A robot's wrist swings in a fork. On one side a reducer holds it; on the other this part is its pivot, and a drive shaft also passes through its middle. Distances are from the wrist's face, outward, in mm.

- Wrist: pilot bore 28, 9 deep, with an O-ring at its mouth in a seat Ø32 and 1.1 deep; four M3 threads, 8 deep, on a 25 × 32 rectangle.
- Fork bearing 50 × 65 × 7, from 3 to 10. Its inner ring must be held endways.
- Shaft bearings 10 × 22 × 6 from −2 to 4, and 10 × 19 × 5 from 9 to 14. Between them a seal 12 × 22 × 4, from 4.5 to 8.5.
- The 22 mm bearing is held by a bore circlip, 22 × 1.
- A belt pulley begins at 13.8. Its cup leaves Ø30 free up to 16.5, but for a Ø13 hub in its middle that reaches in to the small bearing at 14.
- Radial load about 400 N.
- Yearly: 800.

Everything here must be concentric: the pilot, the fork bearing's seat and the shaft's bearings. I turn the part from C45 and cut the pilot, the 50 mm seat and the bearing bore in one chucking.

The pilot is 4.5 mm long and carries the radial load. About 2.9 mm of it bears, past the O-ring's seat and the chamfer. 400 N on 28 × 2.9 mm is about 5 MPa, so the four M3 screws only clamp. Their heads are sunk 5.5 mm, out of the pulley's way.

A collar of 54 mm, 1.5 mm thick, holds the fork bearing's inner ring from outside.

Inside, the bore steps from 22 mm to 19 mm at 8.5 mm. The seal rests on that step. A 17 mm lip at the outer end stops the small bearing. The circlip's groove is 23 mm wide across and leaves 2.5 mm of wall in the pilot.

The nose that holds the small bearing is only 27 mm in diameter and ends at 15.5 mm, so the pulley's cup turns freely round it.

CAD program (OpenSCAD, mm):

```openscad
// Trunnion. z runs outward along its axis, and the wrist's face lies at z = 62 (BEVEL_OUT).

$fn = 96;
eps = 0.01;

// columns of a bearing
BORE = 0;
OUTSIDE = 1;
WIDTH = 2;

CLEAR = 3.4;  // clearance hole of an M3 screw
LEAD = 0.5;  // lead-in chamfer of seats and spigots
SLIP = 0.03;  // play of a spigot in its seat
TIGHT = 0.02;  // interference of a large bearing's ring
SNUG = 0.008;  // interference of a small or slim bearing's ring
SUPPORT_BEARING = [50, 65, 7];
INPUT_BEARING = [10, 22, 6];
PULLEY_BEARING = [10, 19, 5];
LEFT_FLOOR = 72;
BEVEL_OUT = 62;
TRUNNION_NOSE = 27;
TRUNNION_TOP = 77.5;
TRUNNION_PILOT = 28;
INPUT_Y = [60, 71];
TRUNNION_SPOTS = corners(25, 32);
CIRCLIP_GROOVE = [23, 1.1];  // diameter, width

function corners(length, width) =
    [[length / 2, width / 2], [-length / 2, width / 2], [-length / 2, -width / 2], [length / 2, -width / 2]];

function reversed(points) = [for (i = [len(points) - 1 : -1 : 0]) points[i]];

// The chamfered end of a shaft at z; way is 1 at its bottom and -1 at its top.
function spigot(d, z, way = 1) =
    let (points = [[d / 2 - LEAD, z], [d / 2, z + way * LEAD]])
    way > 0 ? points : reversed(points);

// The chamfered bottom end of a bore at z.
function mouth(d, z) = [[d / 2 + LEAD, z], [d / 2, z + LEAD]];

function step(d0, d1, z) = [[d0 / 2, z], [d1 / 2, z]];

PULLEY_Y = INPUT_Y[1] + PULLEY_BEARING[WIDTH];
TRUNNION_FIT = SUPPORT_BEARING[BORE] + TIGHT / 2;
TRUNNION_FACE = LEFT_FLOOR + 1.5;
TRUNNION_END = INPUT_Y[0] - 2.5;
INPUT_SEAL_Y = INPUT_Y[1] - 0.5;

// Profiles of (radius, height), both from the bottom up.
TRUNNION_OUTSIDE = concat(
    spigot(TRUNNION_PILOT - SLIP, TRUNNION_END),
    step(TRUNNION_PILOT - SLIP, TRUNNION_FIT - 2 * LEAD, BEVEL_OUT),
    [[TRUNNION_FIT / 2, BEVEL_OUT + LEAD]],
    step(TRUNNION_FIT, 54, LEFT_FLOOR),
    step(54, TRUNNION_NOSE, TRUNNION_FACE),
    spigot(TRUNNION_NOSE, TRUNNION_TOP, -1)
);
TRUNNION_INSIDE = concat(
    mouth(INPUT_BEARING[OUTSIDE] - SNUG, TRUNNION_END),
    [[(INPUT_BEARING[OUTSIDE] - SNUG) / 2, INPUT_SEAL_Y]],
    mouth(PULLEY_BEARING[OUTSIDE] - SNUG, INPUT_SEAL_Y),
    step(PULLEY_BEARING[OUTSIDE] - SNUG, 17, PULLEY_Y),
    [[8.5, TRUNNION_TOP]]
);

module blank(outside, inside) {
    rotate_extrude()
        polygon(concat(outside, reversed(inside)));
}

// A bore that goes down from z at each spot.
module bore(d, depth, z, spots = [[0, 0]], over = 0, under = 0) {
    for (spot = spots)
        translate([spot[0], spot[1], z - depth - under])
            cylinder(d = d, h = depth + over + under);
}

module trunnion() {
    difference() {
        blank(TRUNNION_OUTSIDE, TRUNNION_INSIDE);
        // circlip groove
        bore(CIRCLIP_GROOVE[0], CIRCLIP_GROOVE[1], INPUT_Y[0]);
        // screw head sinks
        bore(6, 5.5, TRUNNION_FACE, TRUNNION_SPOTS, over = eps);
        // screw holes
        bore(CLEAR, TRUNNION_FACE - BEVEL_OUT, TRUNNION_FACE, TRUNNION_SPOTS, over = eps, under = eps);
    }
}

trunnion();
```
